This is the right wall of a small outdoor robot's hull; it carries two wheel drives and ties the skin together. Datum: front axle, y rearward, z up.

- Drives at y 0 and 315, z 0: 54 mm spigot, 79 mm flange on the outer face, four M5 on a 64 circle at 45° with bonded seals under their heads, O-ring 71 x 2 under the flange.
- Skin outside: ends at y -97 and 403, belly z -42.5, deck z 100.5, falling 6.9° ahead of y 136; corners bevelled 9 x 45°. Floor takes 3 mm, end panels 2, lid with gasket 4.
- M4 skin screws: floor y -57, 48, 153, 258, 363; lid y 31, 257; one on each bevel, 4.5 mm along it from the end face; nose z 15.5, tail z 29.
- Inside, M3: cross members at (68.7, 77.3), (77.7, 78.4), (209, 85.5), (218, 85.5); cable saddles at y 44, 132, 213, z 46.5.
- Handle beam: M5 screws from outside, through the wall into the beam's end, at y 378 and 394, z -1.5, with bonded seals under their heads.

A landing puts 2600 N on each wheel, 65 mm outside the wall. It must keep rain out. 100 a year.

The landing tips each flange with 2600 N x 65 mm = 169 N m, so the wall must be stiff and hold real threads there. I mill it from 10 mm 6061 plate. That gives the flanges' M5 screws 9 mm of thread, and leaves 3 mm on either side of an M4 screw in the edge.

Elsewhere the thickness is only weight. Six pockets, 7 mm deep, leave a 3 mm web. They stay clear of both flanges and 14 mm from the lower edge, since the edge holes run 10.9 mm deep. Their 8.5 mm corners suit an ordinary cutter.

The M3 holes from inside are blind, so they can't leak. The O-ring groove is 1.5 mm deep for 2 mm cord, a squeeze of a quarter, and rings the flange screws as well as the bore. The outline is set in under each skin piece by that piece's own depth, so floor and gasket lie on the edge without a step.

CAD program (FreeCAD, mm):

```python
"""Side plate right. The origin is on the ground at the middle of the hull; the brief's datum, the front axle, is at y -153, z 132.5 here."""

import math
import FreeCAD as App
import Part
from FreeCAD import Vector

TYRE_D = 265
WHEELBASE = 315
FRONT_AXLE_Y = -153
AXLE_YS = (FRONT_AXLE_Y, FRONT_AXLE_Y + WHEELBASE)
AXLE_Z = TYRE_D / 2
HULL_W = 320
HULL_L = 500
BELLY_Z = 90  # the floor's screw heads leave 88
DECK_Z = 233
NOSE_Z = 197
BEVEL = 9  # the four 45 degree edges at nose and tail
RIDGE_Y = -17
RIDGE_R = 400
SHEET = 2
BEND_R = 2
FLOOR_T = 3
FLOOR_BEND_R = 4
FOAM_GAP = 2  # the lid's gasket as squeezed
SEAT = SHEET + FOAM_GAP  # depth of the gasket's seat under the skin
SEATS = {-1: FLOOR_T, 1: SEAT}  # depth of side plates and panel flanges under the lower and the upper bevels
BEVEL_SCREW = 4.5  # where the skin's screws stand, along the bevel from the end face
END_Y = HULL_L / 2
FLOOR_Z = BELLY_Z + FLOOR_T
LID_SLOPE = math.atan2(DECK_Z - NOSE_Z - BEVEL, RIDGE_Y + END_Y - BEVEL)
LID_SCREW_YS = (-122, 104)
FLOOR_SCREW_YS = (-210, -105, 0, 105, 210)
WALL_T = 10
WALL_X = HULL_W / 2 - WALL_T
EDGE_X = HULL_W / 2 - WALL_T / 2
WALL_RIM = 14
POCKET_DEPTH = 7
POCKET_R = 8.5
POCKETS = ((-234, -195, 0), (-67, -27, 0), (-15, 46, 0), (73, 120, 0), (128, 196, 83), (204, 234, 55))  # from y, to y, height above the belly
EDGE_THREAD = 9.5
WALL_THREAD = 7
SADDLE_YS = (-109, -21, 60)
SADDLE_Z = 179
HANDLE_Z = 131
BEAM_SIZE = (30, 15)  # depth and height of the bar behind the handle; a blow bends it by 0.2, so that the panel takes little
BEAM_HOLES = 16
MEMBER_YS = (-97, 45)
MEMBER_SIZE = 20
TAB_SIZE = (26, 14)
TAB_HOLES = (11, 20)
FLANGE_PCD = 64
WALL_BORE = 54
O_RING = (71, 2)  # in the side plate, round the flange's screws
O_GROOVE = (2.8, 1.5)
EDGE = 0.3
CLEAR = {3: 3.4, 4: 4.5, 5: 5.5, 6: 6.6}
PITCH = {3: 0.5, 4: 0.7, 5: 0.8, 6: 1}
X, Y, Z = Vector(1, 0, 0), Vector(0, 1, 0), Vector(0, 0, 1)
SIDES = (-1, 1)


def facing(point, normal):
    """A place whose z axis is the normal."""
    return App.Placement(Vector(*point), App.Rotation(Z, normal))


def grid(width, depth, x=0, y=0):
    return [(x + i * width / 2, y + j * depth / 2) for i in SIDES for j in SIDES]


def pair(width, x=0, y=0):
    return [(x + i * width / 2, y) for i in SIDES]


def bolt_circle(diameter):
    return grid(diameter / math.sqrt(2), diameter / math.sqrt(2))


def face_z(end, level):
    """Where a bevel meets the end face. End -1 is the nose and 1 the tail; level -1 is below and 1 above."""
    return BELLY_Z + BEVEL if level < 0 else NOSE_Z if end < 0 else DECK_Z - BEVEL


def bevel(end, level, along, depth=0):
    """(y, z) along a bevel from the end face, and under its skin."""
    return end * (END_Y - (along + depth) / math.sqrt(2)), face_z(end, level) + level * (along - depth) / math.sqrt(2)


def on_bevel(x, end, level, depth=0):
    return facing((x, *bevel(end, level, BEVEL_SCREW, depth)), Vector(0, end, level))


def on_lid(x, y, depth=0):
    slope = LID_SLOPE if y < RIDGE_Y else 0
    place = App.Placement(Vector(x, y, DECK_Z - (RIDGE_Y - y) * math.tan(slope)), App.Rotation(X, math.degrees(slope)))
    return place * App.Placement(Vector(0, 0, -depth), App.Rotation())


def on_end(end, x, z, depth=0):
    return facing((x, end * (END_Y - depth), z), Y * end)


def under_floor(x, y, depth=0):
    return facing((x, y, BELLY_Z + depth), Z * -1)


def inset(path, depths):
    """The path moved to its right, each side by its own depth."""
    path = [Vector(y, z, 0) for y, z in path]
    ways = [(b - a).normalize() for a, b in zip(path, path[1:])]
    normals = [Vector(way.y, -way.x, 0) for way in ways]
    points = [path[0] + normals[0] * depths[0]]
    for corner, way, n0, n1, d0, d1 in zip(path[1:], ways, normals, normals[1:], depths, depths[1:]):
        points.append(corner + n0 * d0 + way * ((d1 - d0 * n0.dot(n1)) / way.dot(n1)))
    points.append(path[-1] + normals[-1] * depths[-1])
    return [(p.x, p.y) for p in points]


def outline(points, radii):
    """A face on the plate's inside through the points (y, z), each corner rounded by its radius."""
    corners = [Vector(-WALL_X, y, z) for y, z in points]
    arcs = []
    for i, (corner, radius) in enumerate(zip(corners, radii)):
        back = (corners[i - 1] - corner).normalize()
        ahead = (corners[(i + 1) % len(corners)] - corner).normalize()
        half = back.getAngle(ahead) / 2
        middle = (back + ahead).normalize()
        length = radius / math.tan(half)
        arcs.append((corner + back * length, corner + middle * (radius / math.sin(half) - radius), corner + ahead * length))
    edges = []
    for i, arc in enumerate(arcs):
        edges.append(Part.LineSegment(arcs[i - 1][2], arc[0]).toShape())
        edges.append(Part.Arc(*arc).toShape())
    return Part.Face(Part.Wire(edges))


def bore(shape, places, diameter, depth):
    """Flat-bottomed holes down from each place."""
    return shape.cut([Part.makeCylinder(diameter / 2, depth, place.Base, place.Rotation.multVec(Z * -1)) for place in places])


def tapped(shape, places, size, depth):
    """Blind threads with the core hole that runs on under them."""
    shape = bore(shape, places, size, depth)
    return bore(shape, places, size - PITCH[size], depth + 2 * PITCH[size])


TOP_SKIN = [(-END_Y + BEVEL, NOSE_Z + BEVEL), (RIDGE_Y, DECK_Z), (END_Y - BEVEL, DECK_Z)]
BOTTOM_SKIN = [(END_Y - BEVEL, BELLY_Z), (-END_Y + BEVEL, BELLY_Z)]
EDGE_SCREW_Z = {end: (face_z(end, -1) + face_z(end, 1)) / 2 for end in SIDES}
MEMBERS = [on_lid(0, y, SHEET) for y in MEMBER_YS]
BEAM_Y = END_Y - SHEET - BEAM_SIZE[0] / 2
BEAM_SCREWS = pair(BEAM_HOLES, BEAM_Y, HANDLE_Z)
FLANGE_SCREWS = [(y + u, AXLE_Z + v) for y in AXLE_YS for u, v in bolt_circle(FLANGE_PCD)]


def edge_screws(side):
    """Where the skin's screws enter the edge of one side plate."""
    x = side * EDGE_X
    return [
        *[on_bevel(x, end, level, seat) for end in SIDES for level, seat in SEATS.items()],
        *[on_end(end, x, EDGE_SCREW_Z[end], SHEET) for end in SIDES],
        *[on_lid(x, y, SEAT) for y in LID_SCREW_YS],
        *[under_floor(x, y, FLOOR_T) for y in FLOOR_SCREW_YS],
    ]


def tab_screws(side):
    return [member * facing((side * WALL_X, y, TAB_SIZE[1] / 2 - MEMBER_SIZE), X * -side) for member in MEMBERS for y in TAB_HOLES]


def saddles(side):
    return [facing((side * WALL_X, y, SADDLE_Z), X * -side) for y in SADDLE_YS]


def wall_outline():
    """The side plate's corners (y, z), clockwise from the middle of the belly. Floor and gasket lie on its edge without a step."""
    nose, tail = [bevel(-1, level, 0) for level in SIDES], [bevel(1, level, 0) for level in (1, -1)]
    skin = [(0, BELLY_Z), BOTTOM_SKIN[1], *nose, *TOP_SKIN, *tail, BOTTOM_SKIN[0], (0, BELLY_Z)]
    half = [FLOOR_T, FLOOR_T, SHEET, SEAT, SEAT]
    return inset(skin, half + half[::-1])[1:-1]


def wall_profile():
    half = [FLOOR_BEND_R, 1, 1, BEND_R]
    return outline(wall_outline(), [*half, RIDGE_R - SEAT, *half[::-1]])


def wall_pockets():
    low = FLOOR_Z + WALL_RIM
    high = lambda y: on_lid(0, y).Base.z - SEAT - WALL_RIM - 1
    return [outline([(y0, z), (y1, z), (y1, high(y1)), (y0, high(y0))], [POCKET_R] * 4) for y0, y1, lift in POCKETS for z in [max(low, BELLY_Z + lift)]]


def through(y, z, diameter):
    """A cylinder through the plate's thickness."""
    return Part.makeCylinder(diameter / 2, WALL_T, Vector(-WALL_X, y, z), X * -1)


def o_groove(y):
    centre = Vector(-WALL_X - WALL_T, y, AXLE_Z)
    outer = Part.makeCylinder(O_RING[0] / 2 + O_GROOVE[0], O_GROOVE[1], centre, X)
    return outer.cut(Part.makeCylinder(O_RING[0] / 2, O_GROOVE[1], centre, X))


plate = wall_profile().extrude(X * -WALL_T)
plate = plate.cut([pocket.extrude(X * -POCKET_DEPTH) for pocket in wall_pockets()])
plate = plate.cut([
    *[through(y, AXLE_Z, WALL_BORE) for y in AXLE_YS],
    *[through(y, z, 5) for y, z in FLANGE_SCREWS],  # tapped M5
    *[through(y, z, CLEAR[5]) for y, z in BEAM_SCREWS],
])
plate = plate.cut([o_groove(y) for y in AXLE_YS])
plate = plate.makeChamfer(EDGE, [e for e in plate.Edges if isinstance(e.Curve, Part.Circle) and abs(e.Curve.Radius - WALL_BORE / 2) < 0.01])
plate = tapped(plate, edge_screws(-1), 4, EDGE_THREAD)
plate = tapped(plate, tab_screws(-1) + saddles(-1), 3, WALL_THREAD)

result = plate
Part.show(result)
```
